One shaft turns both legs and both arms of a dancing toy at 73 rpm, with up to 80 mN m, and 100,000 are needed a year; positions are from its middle. A gear with a 3.12 mm bore turns and slides on it from 1.5 mm left to 6.6 mm right, and a clutch hub with a 2.92 mm bore is pressed on from the left and must stop with its face exactly 1.5 mm left, where that face has a recess 4.3 mm across and 1.1 mm deep. At each end a plastic crank is pressed on from 12 to 20 mm; its 2.52 mm bore is round for the first 3.8 mm and then D-shaped, with the flat 0.9 mm from the axis, and the two cranks stand exactly half a turn apart when both flats face the same way.

Two things must come right without a jig: the hub's place along the shaft and the angle between the cranks.

For the first, a collar 4 mm across and 0.9 mm thick stands inside the hub's recess and stops it. For the second, each end has a flat 0.9 mm from the axis, and both flats look the same way. Each flat is 4.5 mm long. The D-shaped part of a crank's bore meets it after 3.8 mm, before the knurl behind the flat reaches the bore. A flatted end 2.6 mm across, like the knurled part behind it, would already sit 0.08 mm tight in the round 2.52 mm bore, and a crank couldn't be turned freely into line there. So the last 4.6 mm of each end, just past the flat, is 2.45 mm across, a second extrusion by 11% in area, with the flat still 0.9 mm from the axis. A crank turns freely on it, with 0.07 mm of play, until its D slips over the flat, 0.8 mm before the knurl bites.

The middle is 3 mm across, the ends are 2.6 mm and their tips 2.45 mm, over a length of 40 mm. These steps suit cold heading from C10C wire: the ends are extruded by a quarter in area, and the collar is upset from about 1.6 mm of wire. Knurls are then rolled for the hub and both cranks.

The part in OpenSCAD (millimetres):

```openscad
/* Crankshaft.
   A flat at each end finds its crank before the knurl behind it bites; the clutch hub has a knurl and a collar. */

$fn = 96;

SHAFT_D = 3;
SHAFT_END_D = 2.6;
SHAFT_TIP_D = 2.45;  // the flatted tip turns freely in a crank's round bore
SHAFT_L = 40;
SHAFT_FLAT = 0.9;  // the flats clock the cranks
SHAFT_FLAT_L = 4.5;
SHAFT_COLLAR = [4, 0.9];  // the collar (across, thick) stops the clutch hub
OUT_X = -1.5;
HUB_X = 12;
eps = 0.01;

SHAFT_FLAT_X = SHAFT_L / 2 - SHAFT_FLAT_L;
SHAFT_END = [
    [HUB_X - 0.4, SHAFT_D / 2],
    [HUB_X, SHAFT_END_D / 2],
    [SHAFT_FLAT_X - 0.3, SHAFT_END_D / 2],
    [SHAFT_FLAT_X - 0.1, SHAFT_TIP_D / 2],
    [SHAFT_L / 2 - 0.4, SHAFT_TIP_D / 2],
    [SHAFT_L / 2, SHAFT_TIP_D / 2 - 0.2]
];  // z, radius
COLLAR_Z = OUT_X - 0.2;
SHAFT_MIDDLE = [
    [COLLAR_Z - SHAFT_COLLAR[1], SHAFT_D / 2],
    [COLLAR_Z - SHAFT_COLLAR[1], SHAFT_COLLAR[0] / 2],
    [COLLAR_Z, SHAFT_COLLAR[0] / 2],
    [COLLAR_Z, SHAFT_D / 2]
];

module crankshaft() {
    difference() {
        round_part(concat(
            [for (i = [len(SHAFT_END) - 1 : -1 : 0]) [-SHAFT_END[i][0], SHAFT_END[i][1]]],
            SHAFT_MIDDLE,
            SHAFT_END
        ));
        for (s = [0, 1])
            mirror([0, 0, s])
                translate([SHAFT_FLAT, -2, SHAFT_FLAT_X])
                    cube([2, 4, SHAFT_FLAT_L + eps]);
    }
}

// A turned part from [z, radius] along its outside.
module round_part(profile) {
    rotate_extrude()
        polygon(concat(
            [[0, profile[0][0]]],
            [for (p = profile) [p[1], p[0]]],
            [[0, profile[len(profile) - 1][0]]]
        ));
}

crankshaft();
```
